Closes the underside of a toy quadcopter and keeps its slide-in battery in place. Datum: floor under the rotors' middle, x forward, z up, mm.

- Frame: side walls end at z 11, 30.8 apart outside from x -11 to 15.5, narrowing to 23.6 at x 32.
- Four frame bosses, 3.2 across, end at z 11 at (-8.6, ±17.4) and (22, ±16.1); they take 1.4 mm screws.
- Battery: 16 g; its underside, at z 4.5, is 27.8 wide and runs from x -17.9 to 14.9, with a square rear edge. It slides out rearward.
- One finger must release it, with 5 N at most and no tool.
- Power button: 3.4 across, at (23.9, 0), end at z 5, pressed upward. The ground must not reach it.
- The battery needs air.
- Production: 100,000 a year.

The release can be part of the floor, which saves a spring and a piece. Two slits free a tongue 14 mm wide, 1 mm thick and 20.5 mm long. Its barb stands 1.5 mm high, 0.35 mm behind the battery. With ABS at 2,200 MPa, lowering the barb by its full height takes about 2.8 N near the tab's end, and bends the root to 22 MPa. A 30 degree ramp lets the battery push the barb down on its way in.

The tray is injection moulded with 1 mm walls, open at the tail. Ears reach out to the four bosses, and half rims 0.8 mm high locate them before the screws go in.

The floor's underside is at z = 3.5. A dish 2.5 mm deep surrounds the button, which ends 1.5 mm inside the belly: a fingertip gets in and flat ground doesn't. Four slots in the floor let air to the battery.

The part in FreeCAD (millimetres):

```python
"""Belly cover."""

import math
import FreeCAD as App
import Part
from FreeCAD import Vector

ROTOR_X = 30
WALL = 1
SEAT_DRAFT = 0.6
PLAY = 0.2
SNAP_PLAY = 0.25  # behind a barb that has sprung home
CLEAR_D = 1.6
BOSS_D = 3.2
DECK_Z = 17
ARM_W = 4.7
NOSE_X = ROTOR_X + ARM_W / 2
HULL_Z = 11
NECK_X = 56
FORK_X = 46
TONGUE_END = 88.2
HULL = [(-11, 15.4, HULL_Z), (15.5, 15.4, HULL_Z), (NOSE_X, 11.8, HULL_Z), (FORK_X, 4.2, DECK_Z), (NECK_X, 3.4, 18.2), (64, 3, 19.2), (70, 2.5, 20.6), (TONGUE_END, 2, 20.8)]
TAIL_X = HULL[0][0]
EARS, EAR_D, EAR_RIM = [(-8.6, 17.4), (22, 16.1)], 5.4, 0.8
SWITCH_AT = (23.9, 0)
SWITCH_STEM_D = 3.4
BAY_Z = 3.5
BAY_FLOOR = BAY_Z + WALL
CASE_X = (-18, 15)
BAY_R = 2.5
BAY_VENTS, BAY_VENT = [3, 6.4, 9.8, 13.2], (18, 1.6)
BUTTON_PLAY, DISH_D, DISH_DEPTH = 0.5, (11, 6.5), 2.5  # the button ends 1.5 inside the belly
LATCH_ROOT = -4
LATCH_END = -24.5
LATCH_W = 14
LATCH_SLIT = 1.2
BARB_X, BARB_H, BARB_W, BARB_LAND, BARB_IN = CASE_X[0] - SNAP_PLAY, 1.5, 8, 0.5, 30  # its square face, and the slope of its ramp


def tan(angle):
    return math.tan(math.radians(angle))


def both_sides(points):
    return [(x, side * y) for x, y in points for side in (1, -1)]


def hull_at(x):
    """Half width and underside of the hull."""
    (x0, *first), (x1, *second) = next(pair for pair in zip(HULL, HULL[1:]) if x <= pair[1][0])
    return [a + (b - a) * (x - x0) / (x1 - x0) for a, b in zip(first, second)]


def symmetric(left):
    """A plan from the corners of its left half, tail first."""
    return [Vector(x, -y, 0) for x, y in left] + [Vector(x, y, 0) for x, y in left[::-1]]


def hull_plan(inside, start, end):
    """The hull from above between start and end, or what lies so far inside its two sides."""
    corners = [(start, hull_at(start)[0]), *((x, y) for x, y, _ in HULL if start < x < end), (end, hull_at(end)[0])]
    slopes = [(b[1] - a[1]) / (b[0] - a[0]) for a, b in zip(corners, corners[1:])]
    return symmetric([(x, y - inside * math.hypot(1, min(behind, ahead))) for (x, y), behind, ahead in zip(corners, [slopes[0], *slopes], [*slopes, slopes[-1]])])


def inset(before, corner, after, distance):
    """A corner of a counterclockwise plan, moved so far inside both its sides."""
    a = (corner - before).normalize()
    b = (after - corner).normalize()
    return corner + Vector(0, 0, 1).cross(a + b) * (distance / (1 + a.dot(b)))


def bay_plan(inside, start, z):
    """The outline of the bay at height z, drafted from HULL_Z down, with a rounded nose."""
    draft = (HULL_Z - z) * tan(SEAT_DRAFT)
    radius = BAY_R - inside - draft
    plan = hull_plan(inside, start, NOSE_X - inside)
    corners = [inset(a, b, c, draft) for a, b, c in zip(plan[-1:] + plan[:-1], plan, plan[1:] + plan[:1])]
    nose = len(corners) // 2
    before, corner, after = corners[nose - 2:nose + 1]
    side = (corner - before).normalize()
    center = inset(before, corner, after, radius)
    right = [
        center + Vector(side.y, -side.x, 0) * radius,
        center + (corner - center).normalize() * radius,
        center + Vector(radius, 0, 0),
    ]
    left = [Vector(p.x, -p.y, 0) for p in right[::-1]]
    sides = Part.makePolygon([left[-1], *corners[nose + 1:], *corners[:nose - 1], right[0]])
    wire = Part.Wire(sides.Edges + [
        Part.Arc(*right).toShape(),
        Part.LineSegment(right[-1], left[0]).toShape(),
        Part.Arc(*left).toShape(),
    ])
    wire.translate(Vector(0, 0, z))
    return wire


def bay_room():
    """The inside of the belly cover, open toward the tail."""
    return Part.makeLoft([bay_plan(WALL, LATCH_END - 2, z) for z in (HULL_Z, BAY_FLOOR)], True, True)


def slot(a, b, width, height):
    """An upright slot between the centers of its two round ends."""
    end = (b - a).normalize() * (width / 2)
    side = Vector(-end.y, end.x, 0)
    wire = Part.Wire([
        Part.LineSegment(a - side, b - side).toShape(),
        Part.Arc(b - side, b + end, b + side).toShape(),
        Part.LineSegment(b + side, a + side).toShape(),
        Part.Arc(a + side, a - end, a - side).toShape(),
    ])
    return Part.Face(wire).extrude(Vector(0, 0, height))


room = bay_room()
cover = Part.makeLoft([bay_plan(0, TAIL_X, z) for z in (HULL_Z, BAY_Z)], True, True)
cover = cover.makeFillet(1, [e for e in cover.Edges if abs(e.CenterOfMass.z - BAY_Z) < 0.01 and e.CenterOfMass.x > TAIL_X + 1])

# ears, whose half rims locate the cover on the frame's bosses
for x, y in EARS:
    ear = slot(Vector(x, -y, HULL_Z - WALL), Vector(x, y, HULL_Z - WALL), EAR_D, WALL)
    ear = ear.cut([Part.makeCylinder(CLEAR_D / 2, WALL, Vector(px, py, HULL_Z - WALL)) for px, py in both_sides([(x, y)])])
    cover = cover.fuse(ear).removeSplitter()
for x, y in EARS:
    inner = Part.makeBox(EAR_D, 2 * y, EAR_RIM, Vector(x - EAR_D / 2, -y, HULL_Z))
    for px, py in both_sides([(x, y)]):
        rim = Part.makeCylinder(EAR_D / 2, EAR_RIM, Vector(px, py, HULL_Z))
        rim = rim.cut(Part.makeCylinder((BOSS_D + PLAY) / 2, EAR_RIM, Vector(px, py, HULL_Z))).cut(inner)
        cover = cover.fuse(rim)
cover = cover.removeSplitter().cut(room)

# a dish for the finger, in which the power button is out of the floor's reach
switch = Vector(*SWITCH_AT, BAY_Z)
cover = cover.fuse(Part.makeCone(*(diameter / 2 + WALL / 2 for diameter in DISH_D), DISH_DEPTH, switch + Vector(0, 0, WALL))).removeSplitter()
cover = cover.cut(Part.makeCone(*(diameter / 2 for diameter in DISH_D), DISH_DEPTH, switch))
cover = cover.cut(Part.makeCylinder(SWITCH_STEM_D / 2 + BUTTON_PLAY, DISH_DEPTH + WALL, switch))

# vents, and the slits that free the latch
length, width = BAY_VENT
reach = (length - width) / 2
openings = [slot(Vector(x, -reach, BAY_Z), Vector(x, reach, BAY_Z), width, WALL) for x in BAY_VENTS]
reach = LATCH_ROOT - TAIL_X - LATCH_SLIT / 2
for x, y in both_sides([(TAIL_X, (LATCH_W + LATCH_SLIT) / 2)]):
    openings.append(slot(Vector(x - reach, y, BAY_Z), Vector(x + reach, y, BAY_Z), LATCH_SLIT, WALL))
cover = cover.cut(openings)

# latch: a tongue of the floor, whose square barb springs up behind the battery; a finger presses its tab down to let go
tongue = Part.makeBox(LATCH_ROOT - LATCH_END, LATCH_W, WALL, Vector(LATCH_END, -LATCH_W / 2, BAY_Z))
tongue = tongue.makeFillet(3, [
    e for e in tongue.Edges
    if abs(e.CenterOfMass.x - LATCH_END) < 0.01 and abs(e.CenterOfMass.z - BAY_Z - WALL / 2) < 0.01
])
cover = cover.fuse(tongue).removeSplitter()
crest = BARB_X - BARB_LAND
profile = [(BARB_X, BAY_FLOOR), (BARB_X, BAY_FLOOR + BARB_H), (crest, BAY_FLOOR + BARB_H), (crest - BARB_H / tan(BARB_IN), BAY_FLOOR)]
barb = Part.Face(Part.makePolygon([Vector(x, -BARB_W / 2, z) for x, z in profile + profile[:1]])).extrude(Vector(0, BARB_W, 0))
cover = cover.fuse(barb).removeSplitter()

result = cover
Part.show(result)
```
